Datum: the light axis at the deck's top face; z up, mm.

- Removable lid that carries a detector head of under 1 kg over an opening in a heated deck. Users lift it out for cleaning; it must return exactly. 200 a year.
- The deck is 6 thick and reaches 55 °C. The detector must stay cool, and no light may pass.
- Opening: x −95 to 25, y ±52, corners R12.
- In the deck: M4 threads for hand screws at x −98/28, y ±55; 3 mm pins, 4 proud, at (−103, 0) and (33, 0).
- A foam seal, 2 thick, stuck to the deck from 0.4 to 3.4 outside the opening, wants 25% squeeze.
- The head's body, x −52 to 12, y ±24, corners R6, passes through. Its flange rests at z 6, with M3 screws at x −49/17, y ±30.
- A disc turns below, top at z −6.2.

A metal lid would carry the deck's heat straight to the detector, so I mill this one from black acetal.

It is a 144 × 128 mm plate, 6 mm thick, which reaches 12 mm past the opening all round to take the screws and pins. A step fills the opening to 4 mm below the deck's top, with a 0.4 mm gap, or 0.8 mm along the edge at x −95. That blocks direct light and stays 2.2 mm above the disc. It also makes the plate 10 mm thick where the head's M3 threads are cut.

The groove for the foam is 1.5 mm deep. The lid lands on the deck outside it, so the metal face sets the head's height and the foam only seals.

Over the 136 mm between the pins, acetal grows about 0.4 mm more than aluminium when warmed by 35 K. One pin therefore has a round hole and the other a slot 4 mm long.

The same growth reaches the screw holes and the step at the slot's end. There it shifts the holes by about 0.4 mm, while 4.5 mm holes would leave an M4 screw only 0.25 mm, and it would use up a 0.4 mm gap at the step. The two holes at x −98 are therefore 5.5 mm, which leaves the screw 0.75 mm, and the step's edge stands at x −94.2, which keeps a gap of about 0.4 mm when warm.

CAD program (build123d, mm):

```python
"""Head mount. A plastic lid in the deck: it keeps the heat from the detector, and lifts out with the head."""

import math
from build123d import *

GASKET_T = 2
GASKET_ROOM = 0.75 * GASKET_T
PLATE_T = 6
SPIGOT_X = (-52, 12)
SPIGOT_Y = (-24, 24)
HEAD_HOLES = [(x, y) for x in (-49, 17) for y in (-30, 30)]
ACCESS_X, ACCESS_Y, ACCESS_R, MOUNT_RIM, MOUNT_LAP = (-95, 25), (-52, 52), 12, 12, 4  # the disc comes out through this opening of the deck
MOUNT_SCREWS = [(x + math.copysign(3, x), y + math.copysign(3, y)) for x in ACCESS_X for y in ACCESS_Y]
MOUNT_PINS = [(x + math.copysign(8, x), 0) for x in ACCESS_X]
PIN_BORE = 3.05
CUT = Mode.SUBTRACT


def patch(x, y, radius, mode=Mode.ADD):
    with Locations((sum(x) / 2, sum(y) / 2)):
        RectangleRounded(x[1] - x[0], y[1] - y[0], radius, mode=mode)


def access(grow=0):
    """The deck's opening, about the optical axis."""
    with BuildSketch() as opening:
        patch((ACCESS_X[0] - grow, ACCESS_X[1] + grow), (ACCESS_Y[0] - grow, ACCESS_Y[1] + grow), ACCESS_R + grow if grow < MOUNT_RIM else 8)
    return opening.sketch


with BuildPart() as mount:
    extrude(access(MOUNT_RIM), amount=PLATE_T)
    extrude(access(4.2), amount=GASKET_ROOM, mode=CUT)
    with BuildSketch():  # the step, with 0.4 more room at the slot's end, toward which the warm lid grows
        patch((ACCESS_X[0] + 0.8, ACCESS_X[1] - 0.4), (ACCESS_Y[0] + 0.4, ACCESS_Y[1] - 0.4), ACCESS_R - 0.4)
    extrude(amount=MOUNT_LAP, both=True)
    with BuildSketch():
        patch((SPIGOT_X[0] - 0.1, SPIGOT_X[1] + 0.1), (SPIGOT_Y[0] - 0.1, SPIGOT_Y[1] + 0.1), 6.1)
        for places, d in ((HEAD_HOLES, 3), (MOUNT_SCREWS[:2], 5.5), (MOUNT_SCREWS[2:], 4.5), (MOUNT_PINS[1:], PIN_BORE)):  # wider at the slot's end, for the same growth
            with Locations(*places):
                Circle(d / 2)
        with Locations(MOUNT_PINS[0]):
            SlotOverall(4, PIN_BORE)
    extrude(amount=PLATE_T, both=True, mode=CUT)

result = mount.part
```
